The front deck of a small robot carries a laser scanner above and a computer below, 0.25 kg together, and must come off with both after two screws. From the robot's middle at floor level, x rearward: a cross rail lies at x -174 to -154 with its top at z 125 and a nut slot along its middle; a cover 1.5 mm thick on the beam ahead of it ends at x -174.3. Caps on the posts at the beam's ends, from y ±90 outward, end at x -174 with their tops at z 127. Side rails and their covers leave y ±100 free, the covers' edges at z 130; only the heads of the rail bolts, at x -125 and -90, z 115, reach in to y ±97.8. Behind, a tray 2.5 mm thick has its front edge at x -66, top at z 105, and boxes start at x -60. The scanner's M2.5 holes form a 56 mm square about x -119, with its lead at y 22 and a USB plug to pass. The computer's holes are at x -136.5 and -87.5, y -39 and 19, its back at z 117. The antenna's lead, 1.4 mm thick, comes to the computer from behind and must be held at x -77, y -88, z 111. Ten a year.

Two screws are enough if the rear holds itself. Two legs hook under the tray's front edge: the deck is set down 6 mm forward, slides back until they grip, and two M3 screws go into the cross rail's slot. Their heads are sunk 2 mm.

The plate is 3 mm thick with its top at z 130, level with the side covers, and 0.5 mm clear of them. A 2 mm pad rests on the cross rail. It starts 6 mm behind the deck's front edge, so it clears the beam's cover while the deck is forward. The plate then slides on the post caps, which are level with its underside.

Skirts at the sides, down to z 108 and 1.3 mm clear of the rail bolts' heads, and two ribs stiffen the plate. The computer hangs on four 10 mm posts. A clip that is open below holds the antenna's lead. The scanner screws into melted-in inserts, and an 18 mm hole passes its plug.

Hooks, posts and skirts in one piece suit sintered PA12.

CAD program (build123d, mm):

```python
"""Deck. Carries the scanner above and the computer below. Its legs hook on the tray and two screws from above hold it, so it comes off by itself."""

from build123d import *

CLEAR = {2: 2.4, 2.2: 2.6, 2.5: 2.9, 2.9: 3.3, 3: 3.4, 4: 4.5}
PILOT = {2.2: 1.8, 2.9: 2.3}
INSERT_WALL = 0.5  # a heat-set insert is 1 larger than its thread
PRINT_PLAY = 0.3  # of a seat that is used as it is sintered
PROFILE = 20
FRAME_FRONT = -194
RAIL_Y, RAIL_Z = 110, 115  # centre lines
RAIL_TOP, RAIL_BOTTOM = RAIL_Z + PROFILE / 2, RAIL_Z - PROFILE / 2
RAIL_IN = RAIL_Y - PROFILE / 2
RAIL_FRONT = FRAME_FRONT + PROFILE
CROSS_X = RAIL_FRONT + PROFILE / 2
DECK_TOP, DECK_T, DECK_REAR, DECK_REAR_Y = 130, 3, -63, 80
DECK_SKIRT_Z, DECK_SKIRT_FRONT, DECK_SKIRT_Y, DECK_SEAM, COAX_CLIP = 108, -147, 96.5, 0.5, (-77, -88, 111)
DECK_SLIDE, DECK_LAND_Y, DECK_LEG, DECK_TOE = 6, 88, (9, 4), 2.5  # it slides back by this much, till its legs hook on the tray
DECK_BOLT_Y, DECK_BOLT_SINK = 18, 2
COVER_REAR = -76
SCANNER_X = -119
SCANNER_PITCH = 56
SCANNER_LEAD_Y, SCANNER_LEAD_HOLE = 22, 18  # its lead leaves the underside; the hole passes the USB plug
COMPUTER_X = -112
COMPUTER_Z = 117
COMPUTER_HOLES = [(x, y) for x in (-24.5, 24.5) for y in (-39, 19)]  # single-board computer, 58 x 49
TRAY_T = 2.5
TRAY_Z, TRAY_FRONT = RAIL_BOTTOM - TRAY_T, -66
BOTH = (-1, 1)
CUT = Mode.SUBTRACT


def block(xs, ys, zs, mode=Mode.ADD):
    """A box between two values on each axis."""
    with Locations(tuple(sum(span) / 2 for span in (xs, ys, zs))):
        Box(*(abs(b - a) for a, b in (xs, ys, zs)), mode=mode)


def rounds(d, span, places=((0, 0),), mode=Mode.ADD, along="Z"):
    """Bosses or holes along an axis, over a span, at places on the other two axes."""
    middle = sum(span) / 2
    centres = [{"X": (middle, a, b), "Y": (a, middle, b), "Z": (a, b, middle)}[along] for a, b in places]
    with Locations(*centres):
        Cylinder(d / 2, abs(span[1] - span[0]), rotation={"X": (0, 90, 0), "Y": (90, 0, 0), "Z": (0, 0, 0)}[along], mode=mode)


def keyhole(d, xs, y, z, up):
    """A seat along x for a lead, which is pushed in from above (up = 1) or below through a narrower mouth."""
    rounds(d + 0.2, xs, [(y, z)], CUT, "X")
    block(xs, (y - 0.35 * d, y + 0.35 * d), (z, z + up * 4), CUT)


def outline(points, plane=Plane.XY):
    with BuildSketch(plane) as sketch:
        with BuildLine():
            Polyline(*points, close=True)
        make_face()
    return sketch.sketch


def corners(w, h, x=0):
    return [(x + a * w / 2, b * h / 2) for a in BOTH for b in BOTH]


DECK_BOLTS = [(CROSS_X, s * DECK_BOLT_Y) for s in BOTH]

under, edge, front, leg = DECK_TOP - DECK_T, RAIL_IN - DECK_SEAM, RAIL_FRONT + DECK_SEAM, DECK_REAR - DECK_LEG[0]
half, (clip_x, clip_y, clip_z) = [(front, edge), (COVER_REAR, edge), (DECK_REAR, DECK_REAR_Y)], COAX_CLIP
scanner, computer = corners(SCANNER_PITCH, SCANNER_PITCH, SCANNER_X), [(COMPUTER_X + x, y) for x, y in COMPUTER_HOLES]
throat, toe = TRAY_FRONT - DECK_SEAM, TRAY_Z - PRINT_PLAY
hook = [(leg, under), (leg, toe - DECK_TOE), (DECK_REAR + 1, toe - DECK_TOE), (DECK_REAR + 1, toe - 1), (DECK_REAR, toe), (throat, toe), (throat, RAIL_BOTTOM),
        (DECK_REAR - 1, RAIL_BOTTOM), (DECK_REAR, RAIL_BOTTOM + 1), (DECK_REAR, under)]
with BuildPart() as deck:
    extrude(outline([*half, *((x, -y) for x, y in reversed(half))], Plane.XY.offset(under)), DECK_T, dir=(0, 0, 1))
    chamfer(deck.edges().group_by(Axis.Z)[0].filter_by(Axis.X), 1)
    block((front + DECK_SLIDE, DECK_SKIRT_FRONT), (-DECK_LAND_Y, DECK_LAND_Y), (RAIL_TOP, under))  # lies on the cross rail
    block((DECK_REAR - 2, DECK_REAR), (-DECK_REAR_Y, DECK_REAR_Y), (DECK_SKIRT_Z + 10, under))
    for s in BOTH:
        block((DECK_SKIRT_FRONT, COVER_REAR), (s * (DECK_SKIRT_Y - DECK_T), s * DECK_SKIRT_Y), (DECK_SKIRT_Z, under))
        extrude(outline(hook, Plane.XZ.offset(-s * DECK_REAR_Y)), DECK_LEG[1], dir=(0, -s, 0))
        block((DECK_SKIRT_FRONT, DECK_REAR), (s * 59, s * 61), (under - 5, under))  # ribs
    block((clip_x - 1.5, clip_x + 1.5), (clip_y - 3, clip_y + 3), (DECK_SKIRT_Z, under))
    keyhole(1.4, (clip_x - 1.5, clip_x + 1.5), clip_y, clip_z, -1)
    rounds(8, (RAIL_TOP, under), scanner)
    rounds(2.5 + 2 * INSERT_WALL, (RAIL_TOP, DECK_TOP), scanner, CUT)
    rounds(5.5, (COMPUTER_Z, under), computer)
    rounds(PILOT[2.2], (COMPUTER_Z, COMPUTER_Z + 7), computer, CUT)
    rounds(SCANNER_LEAD_HOLE, (under, DECK_TOP), [(SCANNER_X, SCANNER_LEAD_Y)], CUT)
    rounds(CLEAR[3], (RAIL_TOP, DECK_TOP), DECK_BOLTS, CUT)
    rounds(6.2, (DECK_TOP - DECK_BOLT_SINK, DECK_TOP), DECK_BOLTS, CUT)

result = deck.part
```
